Technicians reach the lift motors of a wafer machine through an opening in its front, which needs a removable cover. Positions are from the opening's middle, x to the right.
- Opening: 735 × 139, corners of radius 3. A polypropylene frame behind it forms a ledge 8 below the cabinet's face.
- The ledge is 15 wide at both ends and over a length of 48 round x ±119; elsewhere it is about 7.
- The cover must lie flush, and open only with a tool, at every service.
- A safety switch on the frame reads a coded tag on the cover. The tag sits on a polypropylene pad, 25 × 42 and 10 thick, at x −334.5, whose rear face must stand 8 behind the cover's back. Nothing of this may show outside.
- Wiped daily with alcohol and water; traces of dilute acid and ammonia.
- 40 a year.

A flush cover has to fill the recess exactly, so it is an 8 mm plate, 734 × 138, with a seam of 0.5 all round. It is routed from PP, which stands the wiping and can be welded to the tag's pad.

Eight countersunk M3 screws hold it, at x ±123 and ±360, 62.5 above and below the middle. There the ledge is wide enough for threads. These are brass M3 inserts, 6 long and melted into the frame, as threads cut in PP would wear out with the services. Cover and frame are the same plastic and grow together, so plain 3.4 holes do.

With the screws out, a plain flush plate would have nothing to hold it by, and the seam of 0.5 lets no finger in. So the face has two blind M3 threads, 5 deep, at x ±123 and half its height. Two of the cover's own screws, just taken out, are turned lightly into them and stand out by 11, as knobs. These easily draw out the cover's 0.8 kg, and no blade need pry at the edges. Even the cover's whole weight would be only 4 N on each, so here threads cut in PP will do. Being blind, they let no liquid through.

Screws through the cover would show in the face. Instead the back has a pocket 2 deep, 25.4 × 42.4, in which the pad is located with 0.2 a side and welded. The pad's 10 less these 2 gives the 8 that the tag needs, and 6 of sheet stay in front of it.

The part in build123d (millimetres):

```python
"""Front cover."""

from build123d import *

X = Vector(1, 0, 0)
Y = Vector(0, 1, 0)
Z = Vector(0, 0, 1)
MID = Align.CENTER
MIN = Align.MIN
ABOVE = (MID, MID, MIN)
CUT = Mode.SUBTRACT
SIDES = (-1, 1)


def row(count, pitch, middle=0):
    return [middle + (k - (count - 1) / 2) * pitch for k in range(count)]


CAP = "Cap screw"
FLAT = "Countersunk screw"
CLEARANCE = {3: 3.4, 4: 4.5, 5: 5.5, 6: 6.6, 8: 9}
COUNTERBORE = {3: 6.5, 4: 8, 5: 10, 6: 11, 8: 17}
FLAT_HEAD = 2.24  # times the thread's diameter


class Bolts:
    """A set of like screws. The points lie on the face of the tapped piece, and way is where the screws point."""
    def __init__(self, kind, d, length, grip, way, points, sink=0, through=0):
        self.kind, self.d, self.length = kind, d, length
        self.grip = grip  # what is clamped under the head
        self.way, self.points = way, points
        self.sink = sink  # depth of the counterbore
        self.through = through  # thickness of a piece that is tapped right through


WALL = 10
SKIRT_Z = 15  # gap over the floor
REBATE, GROOVE_PLAY = 2, 0.4  # the sheets are let into each other before they are welded
CORNER_R = 2.5  # the cover's corners, 0.5 less than the opening's
DECK_L = 734
FRONT_COVER_H, FRONT_COVER_T, FRONT_COVER_AT = 138, WALL - REBATE, Vector(0, 0, SKIRT_Z + 397)
FRAME_AT = FRONT_COVER_AT + Y * FRONT_COVER_T
FRONT_COVER_BOLTS = Bolts(FLAT, 3, 16, FRONT_COVER_T, Y, [FRAME_AT + (s * x, 0, z) for s in SIDES for x in (123, 360) for z in row(2, 125)])
DRAW_POINTS, DRAW_DEEP = [X * x for x in row(2, 246)], 5  # blind M3 threads in the face: two of the cover's screws, turned in here, draw it out
INTERLOCK_L, INTERLOCK_W, INTERLOCK_H, INTERLOCK_SINK, INTERLOCK_HOLES = 42, 25, 18, 6, row(2, 22)


class Interlock:
    """A coded switch or its actuator, upright on a face: its middle, and the way out of the face."""
    def __init__(self, at, out, through=0):
        self.at, self.out, self.through = at, out, through

    @property
    def bolts(self):
        return Bolts(CAP, 4, 20, INTERLOCK_H - INTERLOCK_SINK, -self.out, [self.at + Z * z for z in INTERLOCK_HOLES], INTERLOCK_SINK, self.through)


INTERLOCK_GAP = 4
FRONT_SWITCH = Interlock(FRAME_AT + (3.5 - DECK_L / 2, WALL, 0), Y, WALL)
FRONT_ACTUATOR = Interlock(FRONT_SWITCH.at + (INTERLOCK_W + INTERLOCK_GAP, -REBATE, 0), Y, WALL)
PAD_R, PAD_AT = 3.5, FRONT_ACTUATOR.at - Y * WALL


def facing(point, way, x_dir=None):
    """A place whose z axis points along way."""
    return Plane(point, x_dir=x_dir or (Y if abs(Vector(way).X) > 0.5 else X), z_dir=way).location


def bore(points, way, d, depth):
    with Locations(*[facing(p, way) for p in points]):
        Cylinder(d / 2, depth, align=ABOVE, mode=CUT)


def clearance_holes(origin, *sets):
    for b in sets:
        seats = [p - origin - b.way * b.grip for p in b.points]
        bore(seats, b.way, CLEARANCE[b.d], b.grip)
        if b.sink:
            bore(seats, -b.way, COUNTERBORE[b.d], b.sink)
        if b.kind == FLAT:
            with Locations(*[facing(p, b.way) for p in seats]):
                Cone(FLAT_HEAD * b.d / 2, b.d / 2, (FLAT_HEAD - 1) * b.d / 2, align=ABOVE, mode=CUT)


with BuildPart() as cover:
    with BuildSketch(Plane.XZ):
        RectangleRounded(DECK_L, FRONT_COVER_H, CORNER_R)
    extrude(amount=-FRONT_COVER_T)
    with BuildSketch(Plane.XZ.offset(-FRONT_COVER_T)):  # seat of the actuator's pad
        with Locations((PAD_AT.X, 0)):
            RectangleRounded(INTERLOCK_W + GROOVE_PLAY, INTERLOCK_L + GROOVE_PLAY, PAD_R)
    extrude(amount=REBATE, mode=CUT)
    clearance_holes(FRONT_COVER_AT, FRONT_COVER_BOLTS)
    bore(DRAW_POINTS, Y, 3, DRAW_DEEP)
    bore(DRAW_POINTS, Y, 2.5, DRAW_DEEP + 1.5)  # the tap's drill goes on, and leaves 1.5 of the sheet

result = cover.part
```
